A throwaway sample filter needs its syringe-side half. Heights are from the underside of its membrane, a nylon disc 22.0 mm across and 0.14 mm thick. Leave 19 mm diameter open and squeeze the edge to 0.06 mm.

The syringe needs an ISO 80369-7 female Luer lock: mouth 4.270–4.315 mm, 6% taper, 7.5 mm deep or more; two right-hand starts, lead 5 mm, crests 7.73–7.83 mm, root at most 6.73 mm. Keep the mouth below z = 15.

Below is a medical PP half. Its rim bore is 24.0 mm at the top, z = 2.0, narrowing 1° a side to z = 0. Its stop ridge is at z = 0.2, 22.3–23.1 mm diameter. Join them permanently. A PP ring is later moulded over your back outside 21 mm diameter, where the back lies at z = 2.7.

Loads: 5 bar (10 in proof), brief suction, 35 N pull, 150 N·mm. Fluids include acetonitrile; one autoclaving at 121 °C. Yearly need: five million.

The joint decides the outline. A plug 24.6 mm across overlaps the rim by 0.3 mm a side over 1 mm, enough for an ultrasonic shear weld. Eight guide ribs with 0.05 mm play centre it first. Medical PP matches the rim and stands the solvent and the autoclave.

The plug lands on the stop ridge, so its sloping land sets the membrane's squeeze. Four rings of ribs and eight channels spread the sample. The ribs end 0.1 mm above the membrane and catch it under suction, as does a cross in the port.

The disc thickens from about 2.2 to 2.7 mm towards the neck, against bending. The mouth is 4.30 mm, with about 10 mm of clear taper, and the 6.4 mm neck leaves at least 1.1 mm of wall.

It is injection moulded, with two slides round the neck. The 7.78 mm thread fades into its 6.7 mm collar before their split, so the slides can draw.

The model, in FreeCAD:

```python
"""Inlet half."""

import FreeCAD as App
import Part
from FreeCAD import Vector
from math import radians, sin, tan

DRAFT = 1.0
DETAIL_DRAFT = 5.0
RIB_DRAFT = 15.0
LEAN, BLEND = 0.1, 0.2  # short steps: their draft as a length, and the radius of their corners
WINDOW_D = 21.0
RECESS = 1.0
FACE, CROWN = 2.7, 5.0  # height of the inlet face at the window, and its slope up to the middle in degrees
OPEN_D = 19.0  # 2.8 cm2 of working area
MEMBRANE_D = 22.0
MEMBRANE_T = 0.14
PINCH = 0.06  # the lands close from the membrane's full thickness at the chamber to this at its edge
STOP_D, STOP_H = 23.1, 0.2  # ridge round the seat: the inlet half lands on it, which sets the pinch and shuts out the flash
WELD_D, WELD_GRIP, WELD_L, WELD_LEAD = 24.0, 0.3, 1.0, 30.0  # drawn as moulded: the grip, on each side, melts
RIM_H = 2.0
GUIDES, GUIDE_D, GUIDE_PLAY = 8, 1.2, 0.05  # ribs that centre the plug in the rim before the weld starts
CHANNELS, CHANNEL_W = 8, 0.5
INLET_RIBS, INLET_RIB_W = [3.1 + 1.6 * i for i in range(4)], 0.6
INLET_ROOM, INLET_RIB_H = 0.45, 0.35
CROSS_W, CROSS_H = 0.7, 0.8  # cross in the inlet port
LUER_TAPER = 0.06
MOUTH_D, MOUTH_EDGE, INLET_L = 4.3, 0.25, 8.2  # length beyond the ring
NECK_D, NECK_FILLET = 6.4, 1.0
COLLAR_D, COLLAR_H = 6.7, 2.2
THREAD_D, LEAD, STARTS = 7.78, 5.0, 2
THREAD_ROOT, THREAD_CREST, RUN_OUT = 1.2, 0.7, 0.5
FADE_L, FADE_W = 10.0, 6.2  # within this oval the thread sinks into the collar, short of the mould's split
WINDOW_R = WINDOW_D / 2
OPEN_R = OPEN_D / 2
MEMBRANE_R, STOP_R, WELD_R, PLUG_R = MEMBRANE_D / 2, STOP_D / 2, WELD_D / 2, WELD_D / 2 + WELD_GRIP
RING_TOP = FACE + RECESS
MOUTH_Z = RING_TOP + INLET_L
CEILING = MEMBRANE_T + INLET_ROOM
ORIGIN, AXIS = Vector(0, 0, 0), Vector(0, 0, 1)


def rise(run, angle=DRAFT):
    return run * tan(radians(angle))


def on_face(r):
    """(r, z) on the disc's outer face."""
    return r, FACE + rise(WINDOW_R - r, CROWN)


def profile(points, fillets={}):
    """Face in the XZ plane through the given (r, z); fillets maps corners, other than the first, to their radii."""
    corners = [Vector(r, 0, z) for r, z in points]
    count = len(corners)
    edges, last = [], corners[0]
    for i in range(1, count + 1):
        corner = corners[i % count]
        radius = fillets.get(points[i % count])
        if radius is None:
            edges.append(Part.LineSegment(last, corner).toShape())
            last = corner
            continue
        back = (corners[i - 1] - corner).normalize()
        ahead = (corners[(i + 1) % count] - corner).normalize()
        half_angle = back.getAngle(ahead) / 2
        start = corner + back * (radius / tan(half_angle))
        end = corner + ahead * (radius / tan(half_angle))
        middle = corner + (back + ahead).normalize() * (radius / sin(half_angle) - radius)
        edges.append(Part.LineSegment(last, start).toShape())
        edges.append(Part.Arc(start, middle, end).toShape())
        last = end
    return Part.Face(Part.Wire(edges))


PLUG_BACK = [(PLUG_R, RIM_H), (PLUG_R, FACE - rise(PLUG_R - WINDOW_R)), on_face(WINDOW_R)]


def arc_ribs(radii, width, root, top):
    """Concentric ribs from the level root to top, parted by the radial channels."""
    lean, gap = rise(abs(top - root), RIB_DRAFT), CHANNEL_W / 2
    rings = []
    for r in radii:
        a, b = r - width / 2, r + width / 2
        ring = profile([(a, root), (b, root), (b - lean, top), (a + lean, top)])
        rings.append(ring.revolve(ORIGIN, AXIS, 360))
    channel = profile([(-gap, root), (gap, root), (gap + lean, top), (-gap - lean, top)])
    channel = channel.extrude(Vector(0, -OPEN_R, 0))
    channels = [channel.rotated(ORIGIN, AXIS, i * 360 / CHANNELS) for i in range(CHANNELS)]
    return Part.makeCompound(rings).cut(channels)


def guides():
    """Round ribs under the plug's shoulder, with a lead-in at their ends."""
    height = RIM_H - WELD_L
    rib = Part.makeCone(GUIDE_D / 2, GUIDE_D / 2 + rise(height), height)
    rib = rib.makeChamfer(LEAN, [min(rib.Edges, key=lambda e: e.CenterOfMass.z)])
    # placed on -x, so that the cone's seam lies inside the plug
    rib = rib.translated(Vector(-(WELD_R - rise(RIM_H) - GUIDE_PLAY - GUIDE_D / 2), 0, STOP_H))
    return [rib.rotated(ORIGIN, AXIS, (i + 0.5) * 360 / GUIDES) for i in range(GUIDES)]


def lock_thread():
    """Two right-hand starts, one on each side of the YZ plane, that run out at both ends."""
    root, crest = NECK_D / 2, THREAD_D / 2
    flank = (THREAD_ROOT - THREAD_CREST) * (THREAD_D - NECK_D) / (THREAD_D - COLLAR_D)
    low, high = MOUTH_Z - COLLAR_H, MOUTH_Z
    start = (low + high - LEAD) / 2

    path = Part.makeHelix(LEAD, LEAD, root)
    path.translate(Vector(0, 0, start))
    a, b = (THREAD_CREST + flank) / 2, THREAD_CREST / 2
    tooth = profile([(root, start - a), (crest, start - b), (crest, start + b), (root, start + a)])
    thread = Part.Wire(path).makePipeShell([tooth.OuterWire], True, True)

    a, b = root - LEAN, crest + LEAN
    ends = profile([(a, low), (b, low + RUN_OUT), (b, high - LEAN - RUN_OUT), (a, high - LEAN)])
    thread = thread.common(ends.revolve(ORIGIN, AXIS, 360))

    oval = Part.Ellipse(Vector(0, 0, start), FADE_L / 2, FADE_W / 2).toShape()
    thread = thread.common(Part.Face(Part.Wire(oval)).extrude(Vector(0, 0, LEAD)))
    return [thread.rotated(ORIGIN, AXIS, i * 360 / STARTS) for i in range(STARTS)]


def port_cross():
    """Two drafted bars across the port, with their ends in its wall."""
    a = CROSS_W / 2
    b = a - rise(CROSS_H, DETAIL_DRAFT)
    bar = profile([(-a, CEILING), (a, CEILING), (b, CEILING + CROSS_H), (-b, CEILING + CROSS_H)])
    bar = bar.extrude(Vector(0, MOUTH_D, 0)).translated(Vector(0, -MOUTH_D / 2, 0))
    return [bar, bar.rotated(ORIGIN, AXIS, 90)]


neck, collar, foot = NECK_D / 2, COLLAR_D / 2, MOUTH_Z - COLLAR_H
port = (MOUTH_D - LUER_TAPER * (MOUTH_Z - CEILING)) / 2
shoulder = (PLUG_R - rise(WELD_L), RIM_H - WELD_L)
trap = (STOP_R + LEAN, shoulder[1] - rise(shoulder[0] - STOP_R - LEAN, WELD_LEAD))
section = profile(
    [(port, CEILING), (OPEN_R - LEAN, CEILING), (OPEN_R, MEMBRANE_T), (MEMBRANE_R, PINCH),
     (MEMBRANE_R + LEAN, STOP_H), (STOP_R, STOP_H), trap, shoulder, *PLUG_BACK, on_face(neck),
     (neck, foot - LEAN), (collar, foot), (collar, MOUTH_Z), (MOUTH_D / 2, MOUTH_Z)],
    {on_face(neck): NECK_FILLET,
     (collar, MOUTH_Z): MOUTH_EDGE, (MOUTH_D / 2, MOUTH_Z): MOUTH_EDGE,
     (OPEN_R - LEAN, CEILING): BLEND, (OPEN_R, MEMBRANE_T): BLEND})
half = section.revolve(ORIGIN, AXIS, 360)
# turned so that the seam runs under a guide and clear of the thread
half = half.rotated(ORIGIN, AXIS, 1.5 * 360 / GUIDES)
ribs = arc_ribs(INLET_RIBS, INLET_RIB_W, CEILING, CEILING - INLET_RIB_H)
half = half.multiFuse(guides() + lock_thread() + [ribs] + port_cross())

result = half.removeSplitter()
Part.show(result)
```
